Behind a small opening in a robot's white outer skin lies the drain cock of its disinfectant tank; this part closes the opening flush and catches what the cock drips. From the robot's centre and the plate under the cock, the opening is 90 mm wide and runs from the skin's lower edge, 6 mm below the plate, to 39 mm above it, with 6 mm upper corners. The skin is a cone of 264.9 mm radius at plate level, narrowing upward by 2 degrees. The plate's sealed rim reaches 262.3 mm. Behind the opening is a recess 90 mm wide with its back 212 mm forward; the cock's lowest point is 6 mm up. Two M4 threads face forward at 250 mm, ±39 mm from the middle and 33 up. Cleaners remove it with a hexagon key. A year's need is 300.

Skin, drip pan and screw bosses belong together, so that the pan comes out with the door and can be tipped into a sink. As one piece for 300 a year, this is a case for powder printing in PA12, sealed and painted to match the skin.

- **Skin:** it follows the cone and leaves a 0.5 mm gap at the sides and top; its lower edge ends 0.5 mm above the outer skin's. At 2.5 mm thick it just clears the plate's rim.
- **Pan:** 88 mm wide, it starts 1 mm from the recess's back. Its rim is 5 mm up, 1 mm under the cock, and its floor lies 0.3 mm above the plate so that it slides in. With 1.2 mm walls it holds 85.6 × 43.8 × 3.5 mm, about 13 ml.
- **Screws:** two bosses reach back to the threads at 250 mm. The heads sit in 8 mm wells at 254 mm, more than 4 mm below the skin, where nothing catches on them.

The part in CadQuery (millimetres):

```python
"""Drain door. It shuts the cock away behind two screws, and its pan catches the drips. z = 0 is the upper plate."""

import math
import cadquery as cq

SIDES = (-1, 1)
CLEAR = {3: 3.4, 4: 4.5, 5: 5.5, 6: 6.6}  # clearance holes, ISO 273 medium
UPPER_Z = 289
UPPER_T = 5
STAGE_Z = UPPER_Z + UPPER_T
BODY_Z = 288
BAND_TOP = 348
BAND_R = 263
DOOR_GAP = 0.5
NICHE = (90, 39)
NICHE_Y = 212
NICHE_R = 258
DRAIN_NOTCH = (90, 58)
DRAIN_DOOR_T, DRAIN_BOLTS, DRAIN_BOSS, DRAIN_BOSS_Y, DRAIN_SEAT_Y, PAN_H, PAN_WALL = 2.5, (39, 33), 11, 250, 254, 5, 1.2


def tan(angle):
    return math.tan(math.radians(angle))


def band_r(z):
    return BAND_R + (BAND_TOP - z) * tan(2)


DRAIN_SCREWS = [(side * DRAIN_BOLTS[0], DRAIN_BOLTS[1]) for side in SIDES]  # above the upper plate


def turned(*points):
    """A solid of revolution about z, from points (radius, z)."""
    return cq.Workplane("XZ").polyline(points).close().revolve(360, (0, 0, 0), (0, 1, 0))


def screw_cylinders(radius, y):
    """A cylinder on each screw's axis, outward from y."""
    return cq.Workplane("XZ", origin=(0, y, 0)).pushPoints(DRAIN_SCREWS).circle(radius).extrude(-20)


WINDOW_ROUND = 6

low, top, width = BODY_Z + DOOR_GAP - STAGE_Z, NICHE[1] - DOOR_GAP, DRAIN_NOTCH[0] - 2 * DOOR_GAP
corner, pan, floor = (True, False, False), NICHE[0] - 2, 0.3


def drum(inset):
    return turned((0, low), (band_r(STAGE_Z + low) - inset, low), (band_r(STAGE_Z + top) - inset, top), (0, top))


door = (
    cq.Workplane("XZ")
    .center(0, (low + top) / 2)
    .rect(width, top - low)
    .extrude(-2 * BAND_R)
    .edges("|Y")
    .edges(">Z")
    .fillet(WINDOW_ROUND - DOOR_GAP)
    .cut(drum(DRAIN_DOOR_T))
)

tray = cq.Workplane("XY", origin=(0, NICHE_Y + 1, floor)).box(pan, BAND_R, PAN_H - floor, centered=corner)
hollow = cq.Workplane("XY", origin=(0, NICHE_Y + 1 + PAN_WALL, floor + PAN_WALL)).box(
    pan - 2 * PAN_WALL, NICHE_R - NICHE_Y - 1 - PAN_WALL, PAN_H, centered=corner
)
door = door.union(tray).cut(hollow)

door = (
    door.union(screw_cylinders(DRAIN_BOSS / 2 - 0.2, DRAIN_BOSS_Y))
    .cut(screw_cylinders(4, DRAIN_SEAT_Y))
    .cut(screw_cylinders(CLEAR[4] / 2, DRAIN_BOSS_Y))
    .intersect(drum(0))
)

result = door
```
